Tension springs hold a robot's rods on their ball joints. Each spring hooks onto the end of a steel cross pin, and bare wire on the pin would wear and wander. Design what goes between them.

The pin is 4.06 mm in diameter. It leaves the rod's shank 9.2 mm from the rod's axis and ends 20 mm from it. The hook is of 1.6 mm wire with a 7.8 mm opening, and its middle must lie 15 mm from the rod's axis. It pulls at right angles to the pin with 51 N and turns on it by up to 38° either way as the rods swing.

A fitter must be able to slip the hook on and off over the pin's end without taking anything apart, yet it must stay put in work. 4,800 a year, in dry air.

A grooved bush pressed on the pin does both jobs, and acetal spares the wire without grease. The bore is 4 mm, so it grips the 4.06 mm pin.

The bush is 8 mm long and sits 11 to 19 mm from the rod's axis, clear of the shank and inside the pin's end. Its groove, 2 mm wide for the 1.6 mm wire, lies in the middle. The groove's floor is Ø6 and leaves a 1 mm wall on the pin. Over the wire's full width the load there would be 51/(6 × 1.6) = 5.3 MPa, but a round wire in a wider hook touches on less. The hook turns there with every swing, so it wears a track round the floor, not a dent of its own shape. In a track 0.1 mm deep the wire bears on 0.8 mm of its width. Round the pin, the hook's radius of 3.9 mm meets the track's 2.9 mm, a difference in curvature like that of an 11.3 mm roller on a flat. By Hertz, with 3200 MPa for acetal, they touch over 2 × √(4 × 51/0.8 × 11.3/(π × 3200)) = 1.1 mm, at 51/(0.8 × 1.1) = 58 MPa. That is close to acetal's yield stress of some 65 MPa, so the floor has little in hand and goes on wearing: see on the first robot how fast, and change each bush before the wire reaches the pin.

The two flanges differ. The inner one is Ø9, too large for the hook's opening, so the hook cannot run towards the rod. The outer one is Ø7.5 and passes through the 7.8 mm opening. Once the spring pulls the hook into the groove, it must be lifted 0.75 mm to come off. A small chamfer guides it on. The whole piece is turned from bar.

CAD program (CadQuery, mm):

```python
"""Spring bush. The spring's hook lies in its groove. z = 0 is the end toward the rod, 11 mm from the rod's axis."""

import cadquery as cq

LEAD_IN = 0.5
SPRING_PIN = 4
BUSH_D = 9
BUSH_LENGTH = 8
BUSH_GROOVE = 2
BUSH_GROOVE_D = 6
BUSH_LIP = 7.5  # the outer flange passes through the spring's hook

BUSH_BORE = SPRING_PIN

a, b = (BUSH_LENGTH - BUSH_GROOVE) / 2, (BUSH_LENGTH + BUSH_GROOVE) / 2
bush = (
    cq.Workplane("XZ")
    .polyline([(BUSH_BORE / 2, 0), (BUSH_D / 2, 0), (BUSH_D / 2, a), (BUSH_GROOVE_D / 2, a), (BUSH_GROOVE_D / 2, b), (BUSH_LIP / 2, b),
               (BUSH_LIP / 2, BUSH_LENGTH - LEAD_IN), (BUSH_LIP / 2 - LEAD_IN, BUSH_LENGTH), (BUSH_BORE / 2, BUSH_LENGTH)])
    .close()
    .revolve(360, (0, 0, 0), (0, 1, 0))
)

result = bush
```
